A floor robot for children needs the upper half of its body, which guides nine keys and holds the key board beneath them. Heights are in mm from the floor, x and y from the body's middle, y rearward. The lower half meets it at z 31 on an 81 by 91 outline, and its screws arrive at z 44 at (±29.5, -25.5) and (±29.5, 23). Keys stand at 17 pitch about (0, 3.2): a 13.7 square, four arrowheads and four 9.2 rounds that mustn't turn; their flanges stop at z 55. The key board's upper face lies at z 51, fixed at (±10, 3.2 ± 10). Eight lamps shine up at y -28.6, 5.4 apart, and four at y -23.3, 4.75 apart; a microphone sits at (-16.7, -23.6). Two eyes, side panels, a charging port and a switch cross the joint. So does the eyes' circuit board, 52 wide, 26 high and 1 thick, which both halves hold upright, centred on the joint, with its rear face at y -36.3. Children lean on it with 100 N. Output is 60,000 a year, from a mould without slides.

Most of this shell's work is on its inside, so the outside can stay a plain crowned cushion that peaks at z 60.2. It is injection moulded in ABS with 2.1 mm walls. The core forms the half notches for eyes, panels, port and switch, so no slides are needed.

Each key opening runs down into a collar that ends at z 55. The collar guides the key with about 0.2 mm of play a side and stops its flange. Slots in the four round collars take a lug that keeps those keys from turning.

Four bosses reach down to z 51 and carry the key board. They are slim enough to pass through the key mat and locate it too. Four more meet the case screws at z 44. Two stepped posts hold and centre the light-pipe strip. The windows' edges are rounded by 0.3 mm, which also leads the pipes in. A short duct leads sound from a 1.3 mm hole down toward the microphone.

CAD program (build123d, mm):

```python
"""Upper shell."""

import functools
import math
from bisect import bisect
from itertools import accumulate
from build123d import *

WIDTH = 81
LENGTH = 91
SEAM_Z = 31
CROWN_Z = 60.2
WALL, DRAFT = 2.1, 0.6
PLAY, LEAD_IN = 0.1, 0.4  # the least room a side between mouldings that slip together, and the chamfer that guides them
UPPER = (WIDTH / 2, LENGTH / 2, CROWN_Z - SEAM_Z, 3, 3.4, (3.9, 3.6, 4.3, 2.9))
SEAM_GAP, SEAM_DEPTH = 0.25, 0.5
LIP_H, LIP_IN, LIP_PLAY = 2.3, 1.05, 0.15
TOWERS = [(x, y) for x in (-29.5, 29.5) for y in (-25.5, 23)]  # the four case screws
TOWER_Z = 44
BOSS_D = 4.4
PILOT_D = 1.6
RIB_T = 1.2
EYE_X, EYE_Y, EYE_YAW, EYE_D = 14.5, -44.6, 5, 21.5
EYE_FLANGE_D = 24
EYE_FLOOR = 2.8
EYE_BACK = 4
EYE_RIB_Y, EYE_BOARD_X, EYE_BOARD_Y, EYE_BOARD, EYE_BOARD_NOTCH = -38.3, 23, -36.3, (52, 26, 1), 1.5
EYE_RIBS, EYE_RIB_GAP = (-3.5, 0, 3.5), 10  # ribs that take a push on an eye: across from its middle, and from the seam to their tips
BOARD_RIB_GAP = 9.5  # from the seam to the tips of the eye board's ribs
PEG_W = 18
PEG_H = 7
CATCH_Y = 12
CATCH_W = 3.5
CATCH_X = 34.7
CATCH_DEPTH = 0.5
CATCH_RAMP = CATCH_DEPTH / math.tan(math.radians(30))  # barbs and ridges slope at 30 degrees both ways
POCKET_X, POCKET_RIBS = 31.1, (-6, 6)  # a wall shuts each socket off from the inside; ribs bear the peg
KEY_Y = 3.2
KEY_PITCH = 17
KEY_PLAY = 0.2
PLAY_W, PLAY_N, ROUND_D = 13.7, 3.3, 9.2
ARROW_TIP, ARROW_BACK, ARROW_SIDE = 6.4, -5.9, [(3.1, 5.6), (5.4, 3.3), (6.65, 0.1), (6.8, -2.8), (5.6, -5), (3.1, -5.75)]
KEY_FLANGE_T = 1
LUG_W = 1.4
KEY_TRAVEL = 2
LUG_H = KEY_TRAVEL + 1  # a round key's lug stays in its slot when the key is pressed home
LAMP_D = 3.4
LAMP_PITCH = 5.4
LAMP_Y = -28.6
LAMP_BLEND = 0.3
LAMP_SPOTS = [((k - 3.5) * LAMP_PITCH, LAMP_Y) for k in range(8)]
GAUGE_SLOT, GAUGE_PITCH, GAUGE_Y = (3.1, 1.3), 4.75, -23.3
GAUGE_SPOTS = [((k - 1.5) * GAUGE_PITCH, GAUGE_Y) for k in range(4)]
MIC_SPOT, MIC_HOLE, MIC_MOUTH = (-16.7, -23.6), 1.3, 2.3
MIC_DUCT = 2.5
BOOT_Z = 55.4
TOP_Z = 51
BOARD_T = 1.2
TOP_SCREWS = [(i * 10, KEY_Y + j * 10) for i in (-1, 1) for j in (-1, 1)]
MAT_T = 1
KEY_Z = TOP_Z + MAT_T + KEY_TRAVEL  # underside of the key flanges
BAFFLE_H = 2.4
STRIP_T = 1.2
STRIP_PINS = [(-10.9, -24.9), (10.9, -24.9)]
PIN_D = 1.6
MAIN_Z = 29.4
USB_X, USB_Y, USB_SHELL, USB_EDGE = 8, 40.8, (8.94, 6.8, 3.2), 43  # USB Type-C receptacle
USB_ROOM = (13, 7)
SWITCH_X = -9
SWITCH_BODY = (8.6, 4.4, 4.4)
SWITCH_TRAVEL = 2
KNOB = (4, 4)
SWITCH_Z = MAIN_Z + SWITCH_BODY[2] / 2
SIDES = (1, -1)  # the robot's left and right


def lean(height, draft=DRAFT):
    return abs(height) * math.tan(math.radians(draft))


def post(x, y, d, root, tip, draft=DRAFT):
    """A round boss or core pin of diameter d at its tip, thicker toward its root."""
    return Solid.make_cone(d / 2 + lean(tip - root, draft), d / 2, abs(tip - root),
                           Plane((x, y, root), x_dir=(0.8, 0.6, 0), z_dir=(0, 0, tip - root)))


def pin(x, y, d, root, tip):
    """A locating pin or boss with a lead-in at its tip."""
    with BuildPart() as stud:
        add(post(x, y, d, root, tip))
        chamfer(stud.edges().sort_by(Axis.Z)[-1 if tip > root else 0], LEAD_IN)
    return stud.part


def lead_in(x, y, z, length, turn=0):
    """What a chamfer takes from a level edge through that point, which runs along y or is turned from there."""
    side = LEAD_IN * math.sqrt(2)
    return Pos(x, y, z) * Rot(0, 0, turn) * Rot(0, 45, 0) * block(-side / 2, side / 2, -length / 2, length / 2, -side / 2, side / 2)


def drafted(corners, root, tip):
    """A prism with these corners at its root, thinner toward its tip."""
    clockwise = sum(x0 * y1 - x1 * y0 for (x0, y0), (x1, y1) in zip(corners, [*corners[1:], corners[0]])) < 0
    face = Face(Wire.make_polygon([(x, y, root) for x, y in (corners[::-1] if clockwise else corners)]))
    return Solid.extrude_taper(face if tip > root else -face, (0, 0, tip - root), DRAFT)


def rib(x0, x1, y0, y1, root, tip):
    """A rib or pocket that spans x0 to x1 and y0 to y1 at its tip, thicker toward its root."""
    more = lean(tip - root)
    (x0, x1), (y0, y1) = sorted((x0, x1)), sorted((y0, y1))
    return drafted([(x0 - more, y0 - more), (x1 + more, y0 - more), (x1 + more, y1 + more), (x0 - more, y1 + more)], root, tip)


def block(x0, x1, y0, y1, z0, z1):
    return Solid.make_box(abs(x1 - x0), abs(y1 - y0), abs(z1 - z0), Plane((min(x0, x1), min(y0, y1), min(z0, z1))))


def loop(points):
    return Wire([Edge.make_spline([Vector(*p) for p in points], periodic=True, parameters=list(range(len(points) + 1)))])


def squircle(a, b, n, count=32):
    """A closed curve between an ellipse (n = 2) and a rectangle, with half sizes a and b."""
    turns = [math.radians(33 + 360 * k / count) for k in range(count)]
    reach = [(abs(math.cos(t)) ** n + abs(math.sin(t)) ** n) ** (-1 / n) for t in turns]
    return loop([(a * r * math.cos(t), b * r * math.sin(t)) for t, r in zip(turns, reach)])


@functools.cache
def cushion(form, base=0, inset=0, past=0, rows=17):
    """A crowned solid lofted from the height base to its pole, inset from the true skin, and run on past its base by some rows."""
    half_x, half_y, rise, flat_x, flat_y, fullness = form
    n, pole, side, end = (power * (1 + 0.025 * inset) for power in fullness)
    high = abs(rise) - inset

    def row(t):
        across = lambda half, flat, power: flat + (half - inset - flat - lean(high, 1) * t) * (1 - max(t, 0) ** power) ** (1 / pole)
        return across(half_x, flat_x, side), across(half_y, flat_y, end), base + math.copysign(high, rise) * t

    fine = [1 - (1 - k / 2000) ** pole for k in range(2001)]
    run = [0, *accumulate(math.dist(row(p)[1:], row(q)[1:]) for p, q in zip(fine, fine[1:]))]
    step = run[-1] / rows
    levels = [-k * step / high for k in range(past, 0, -1)] + [fine[bisect(run, k * step) - 1] for k in range(rows)] + [1]
    return Solid.make_loft([Pos(0, 0, z) * squircle(a, b, n) for a, b, z in map(row, levels)])


def skin(half, inset=0, past=0):
    return cushion(half, SEAM_Z, inset, past)


def tapered(outline, z0, z1, grow=0, draft=1):
    """A solid on outline(grow) at z0 that narrows toward z1."""
    return Solid.make_loft([Pos(0, 0, z0) * outline(grow), Pos(0, 0, z1) * outline(grow - lean(z1 - z0, draft))], ruled=True)


def seam_outline(grow):
    return squircle(WIDTH / 2 + grow, LENGTH / 2 + grow, UPPER[-1][0] * (1 - 0.025 * grow))


def play_outline(grow):
    return squircle(PLAY_W / 2 + grow, PLAY_W / 2 + grow, PLAY_N)


def arrow_outline(grow, count=20):
    points = [(0, ARROW_BACK), *ARROW_SIDE[::-1], (0, ARROW_TIP)]
    flank = Edge.make_spline([Vector(p) + Vector(p).normalized() * grow for p in points], tangents=[Vector(1, 0), Vector(-1, 0)], scale=False)
    half = [flank @ ((k + 0.5) / count) for k in range(count)]
    return loop([*half, *[(-p.X, p.Y) for p in half[::-1]]])


def round_outline(grow):
    return Wire.make_circle(ROUND_D / 2 + grow)


KEY_MIDDLE = Pos(0, KEY_Y, 0)
ARROW_PLACES = [KEY_MIDDLE * Rot(0, 0, turn) * Pos(0, KEY_PITCH, 0) for turn in (180, 270, 0, 90)]  # front, left, rear, right
ROUND_PLACES = [KEY_MIDDLE * Rot(0, 0, turn) * Pos(0, KEY_PITCH * math.sqrt(2), 0) for turn in (225, 135, 315, 45)]
KEY_FIELD = [(KEY_MIDDLE, play_outline), *[(p, arrow_outline) for p in ARROW_PLACES], *[(p, round_outline) for p in ROUND_PLACES]]
EYE_PLACES = [Pos(s * EYE_X, EYE_Y, SEAM_Z) * Rot(0, 0, s * EYE_YAW) * Rot(90, 0, 0) for s in SIDES]


def lip_plug(inset, spare, lead=0):
    """The half lap between the shells, left out at the eyes, the side sockets and the rear openings. lead chamfers its top."""
    eye, low, high = EYE_FLANGE_D / 2 + 1 + spare, SEAM_Z - 5, SEAM_Z + 5
    gaps = [block(s * EYE_X - eye, s * EYE_X + eye, -LENGTH, -30, low, high) for s in SIDES]
    gaps += [block(s * 30, s * WIDTH, -CATCH_Y - 3 - spare, CATCH_Y + 3 + spare, low, high) for s in SIDES]
    gaps += [block(-17 - spare, 17 + spare, 30, LENGTH, low, high)]
    foot, top = SEAM_Z - 0.5, SEAM_Z + LIP_H - spare
    rows = [(foot, 0), (top - 2 * lead, 0), (top, lead)] if lead else [(foot, 0), (top, 0)]
    return Solid.make_loft([Pos(0, 0, z) * seam_outline(-inset - lean(z - foot, 1) - less) for z, less in rows], ruled=True).cut(*gaps)


def eye_ribs(root):
    """Ribs in both shells that hold the eyes and the eye board."""
    way = math.copysign(1, root - SEAM_Z)
    spots = [*[(EYE_X + x, EYE_RIB_Y, EYE_RIB_GAP) for x in EYE_RIBS], (EYE_BOARD_X, EYE_BOARD_Y + 1.3, BOARD_RIB_GAP)]
    return [rib(s * x - RIB_T / 2, s * x + RIB_T / 2, -LENGTH / 2, y, root, SEAM_Z + way * gap) for s in SIDES for x, y, gap in spots]


def socket_pockets(root, front, rear):
    """One shell's half of the blind pockets behind the side panels: a back wall, two end walls with detent ridges, and ribs for the peg."""
    way, more, middle = math.copysign(1, root - SEAM_Z), lean(root - SEAM_Z), POCKET_X + RIB_T / 2
    face, back, half = CATCH_Y + PLAY - more, CATCH_Y + PLAY + RIB_T + more, 0.15 + more / 4
    ridge = [(WIDTH / 2, face), (CATCH_X + half + CATCH_RAMP, face), (CATCH_X + half, face - CATCH_DEPTH), (CATCH_X - half, face - CATCH_DEPTH),
             (CATCH_X - half - CATCH_RAMP, face), (middle, face), (middle, back), (WIDTH / 2, back)]
    return [*[rib(s * POCKET_X, s * (POCKET_X + RIB_T), front, rear, root, SEAM_Z) for s in SIDES],
            *[drafted([(s * x, t * y) for x, y in ridge], root, SEAM_Z) for s in SIDES for t in SIDES],
            *[rib(s * middle, s * WIDTH / 2, y - RIB_T / 2, y + RIB_T / 2, root, SEAM_Z + way * (PEG_H / 2 + PLAY))
              for s in SIDES for y in POCKET_RIBS]]


def rear_window(x, z, size, radius, y0, y1):
    with BuildSketch(Plane.XZ.offset(-y0)) as window:
        with Locations((x, z)):
            RectangleRounded(*size, radius)
    return Solid.extrude(window.sketch.face(), (0, y1 - y0, 0))


def seam_openings(way, reach=5):
    """What crosses the seam, as it is cut from the shell above (1) or below (-1): eyes, side sockets, USB-C port and power switch."""
    seats = [p * Rot(0, 0, -90 * way) * Pos(0, 0, -EYE_BACK) * Solid.make_cylinder(EYE_D / 2 + PLAY, EYE_BACK + reach) for p in EYE_PLACES]
    sockets = [rib(s * (WIDTH / 2 - 2.6), s * (WIDTH / 2 + reach), -half - 0.15, half + 0.15, SEAM_Z - way * 3, SEAM_Z + way * (high / 2 + PLAY))
               for s in SIDES for half, high in ((CATCH_Y, CATCH_W + 0.4), (PEG_W / 2, PEG_H))]  # the peg keys the panel
    rear, mouth = LENGTH / 2 + reach, USB_Y + USB_SHELL[1] / 2 + 0.2
    return [*seats, *sockets, rear_window(USB_X, SEAM_Z, USB_ROOM, 2.8, mouth, rear),
            rear_window(USB_X, SEAM_Z, (USB_SHELL[0] + 0.6, USB_SHELL[2] + 0.6), 1.5, USB_EDGE - 1, mouth + 0.5),
            rear_window(SWITCH_X, SWITCH_Z, (KNOB[0] + SWITCH_TRAVEL + 0.6, KNOB[1] + 0.6), 0.6, USB_EDGE - 1, rear)]


def eye_grooves(way):
    """Seats in the eye ribs for the rings' flanges and the eye board."""
    flange = Pos(0, 0, -EYE_BACK - PLAY) * Solid.make_cylinder(EYE_FLANGE_D / 2 + 2 * PLAY, EYE_BACK - EYE_FLOOR + 2 * PLAY)
    faces, reach = (EYE_BOARD_Y - EYE_BOARD[2] - 0.15, EYE_BOARD_Y + 0.15), EYE_BOARD[0] / 2
    slot = rib(-reach, reach, *faces, SEAM_Z, SEAM_Z + way * (EYE_BOARD[1] / 2 - EYE_BOARD_NOTCH + (way > 0) * 0.3))
    mouth = [lead_in(0, y, SEAM_Z + way * BOARD_RIB_GAP, 2 * reach, 90) for y in faces]
    return [*[p * Rot(0, 0, -90 * way) * flange for p in EYE_PLACES], slot, *mouth]


def lamp_holes(grow, z0, z1):
    """The eight round windows and the four slots of the charge gauge."""
    with BuildSketch(Plane.XY.offset(z0)) as holes:
        with Locations(*LAMP_SPOTS):
            Circle(LAMP_D / 2 + grow)
        with Locations(*GAUGE_SPOTS):
            SlotOverall(GAUGE_SLOT[0] + 2 * grow, GAUGE_SLOT[1] + 2 * grow)
    return [Solid.extrude_taper(face, (0, 0, z1 - z0), DRAFT) for face in holes.sketch.faces()]


@functools.cache
def make_upper_shell():
    seat, strip_top = KEY_Z + KEY_FLANGE_T, TOP_Z + BAFFLE_H + STRIP_T
    with BuildPart() as fittings:
        add([*eye_ribs(CROWN_Z), *socket_pockets(CROWN_Z, -CATCH_Y - 2, CATCH_Y + 2)])
        add([place * tapered(outline, CROWN_Z, seat, KEY_PLAY + 1.2) for place, outline in KEY_FIELD])  # collars that guide the keys
        add([post(x, y, BOSS_D + 0.2, CROWN_Z, TOWER_Z) for x, y in TOWERS])
        add([pin(x, y, BOSS_D - 0.2, CROWN_Z, TOP_Z) for x, y in TOP_SCREWS])  # they pass through the mat and locate it
        add([post(x, y, 2.8, CROWN_Z, strip_top) for x, y in STRIP_PINS])
        add([pin(x, y, PIN_D - 0.1, strip_top, TOP_Z - BOARD_T - LEAD_IN) for x, y in STRIP_PINS])
        add(post(*MIC_SPOT, MIC_DUCT + 2, CROWN_Z, BOOT_Z))
        add(skin(UPPER, WALL * 0.7, 1), mode=Mode.INTERSECT)
    with BuildPart() as shell:
        add(skin(UPPER))
        add(skin(UPPER, WALL, 1), mode=Mode.SUBTRACT)
        add(lamp_holes(PLAY, strip_top, CROWN_Z + 1), mode=Mode.SUBTRACT)
        # The windows' mouths are rounded; inside, that leads the light pipes in.
        fillet([edge for face in shell.faces() for wire in face.inner_wires() if wire.length < 20 for edge in wire.edges()], LAMP_BLEND)
        add(lip_plug(LIP_IN - LIP_PLAY, 0), mode=Mode.SUBTRACT)
        groove = block(-WIDTH, WIDTH, -LENGTH, LENGTH, SEAM_Z - 1, SEAM_Z + SEAM_GAP) - tapered(seam_outline, SEAM_Z + 1, SEAM_Z - 2, -SEAM_DEPTH)
        add(groove, mode=Mode.SUBTRACT)  # the seam line
        add(fittings.part)
        add(seam_openings(1), mode=Mode.SUBTRACT)
        add(eye_grooves(1), mode=Mode.SUBTRACT)
        add([place * tapered(outline, seat - 1, CROWN_Z + 1, KEY_PLAY + 0.04) for place, outline in KEY_FIELD], mode=Mode.SUBTRACT)
        lug_slot = rib(-LUG_W / 2 - 0.15, LUG_W / 2 + 0.15, -ROUND_D / 2 - 2, 0, seat - 1, seat + LUG_H + 0.3)
        add([place * lug_slot for place in ROUND_PLACES], mode=Mode.SUBTRACT)
        add(post(*MIC_SPOT, MIC_HOLE, BOOT_Z - 1, CROWN_Z + 1), mode=Mode.SUBTRACT)
        add(post(*MIC_SPOT, MIC_DUCT, BOOT_Z - 1, BOOT_Z + 1.8), mode=Mode.SUBTRACT)
        add(post(*MIC_SPOT, MIC_MOUTH - 1.2, CROWN_Z, CROWN_Z - 1.5, 45), mode=Mode.SUBTRACT)
        add([post(x, y, PILOT_D - 0.3, TOWER_Z, CROWN_Z) & skin(UPPER, WALL * 0.7, 1) for x, y in TOWERS], mode=Mode.SUBTRACT)
        add([post(x, y, PILOT_D - 0.1, TOP_Z, TOP_Z + 6.6) for x, y in TOP_SCREWS], mode=Mode.SUBTRACT)
    return shell.part


result = make_upper_shell()
```
